- Keeps water and oil out of a settings socket on the front of a machine safety sensor. It comes off only when a technician plugs in a lead.
- Socket: M8 × 1 internal thread in a 15 mm flange. Measured from the flange's front face, the ring-shaped well is 6.5 mm deep, round a 5 mm contact insert that reaches the front.
- An O-ring, 5 mm bore and 1 mm cord, lies at the bottom of the well and wants about 20% squeeze.
- Must be undone with an ordinary flat screwdriver, and stand no more than 5 mm off the flange.
- IP65, −10 to 55 °C, oil mist.
- 10,000 a year.

The seal is at the bottom of the well, so the plug's end must do the squeezing and its head must never touch first. The shank is 6.2 mm long. When it has entered 5.7 mm, 0.8 mm is left for the 1 mm cord, which is 20%, and the head still stands 0.5 mm clear of the flange.

It is injection moulded in PA6-GF30, with the M8 × 1 thread formed by split jaws. The shank is cored 5.4 mm at its mouth, narrowing to 5.2 mm, so it passes over the 5 mm insert and releases from its core. A 0.4 mm chamfer starts the thread.

The head is 10 mm across and 3 mm high with a rounded edge, 3.5 mm off the flange in all. Its screwdriver slot is 1 mm wide and 1.2 mm deep, which leaves 1.4 mm of solid nylon above the core.

The model, in OpenSCAD:

```openscad
// Service plug. Screws into the M8 x 1 socket until its end squeezes the socket's O-ring 20%.
// z = 0 is the head's underside, 0.5 mm off the flange's front face once seated; the shank points to -z.

$fn = 96;

M8_D = 8;
M8_INSERT = 5;
PLUG_D = 10;
PLUG_H = 3;
PLUG_SHANK = 6.2;

head_fillet = 2;
slot_length = 5.5;
slot_width = 1;
slot_depth = 1.2;
end_chamfer = 0.4;
bore_over = 0.4;    // the bore runs this far into the head
eps = 0.01;

// Half section of the head, shank and tapered bore
module plug_profile() {
    polygon(concat(
        [
            [0, bore_over],
            [M8_INSERT / 2 + 0.1, bore_over],
            [M8_INSERT / 2 + 0.2, -PLUG_SHANK],
            [M8_D / 2 - end_chamfer, -PLUG_SHANK],
            [M8_D / 2, -PLUG_SHANK + end_chamfer],
            [M8_D / 2, 0],
            [PLUG_D / 2, 0]
        ],
        [for (i = [0 : 24])
            let (a = i * 90 / 24)
            [PLUG_D / 2 - head_fillet + head_fillet * cos(a),
             PLUG_H - head_fillet + head_fillet * sin(a)]],
        [[0, PLUG_H]]
    ));
}

module slot_overall(length, width) {
    hull()
        for (x = [-1, 1])
            translate([x * (length - width) / 2, 0])
                circle(d = width);
}

difference() {
    rotate_extrude()
        plug_profile();
    translate([0, 0, PLUG_H - slot_depth])
        linear_extrude(slot_depth + eps)
            slot_overall(slot_length, slot_width);
}
```
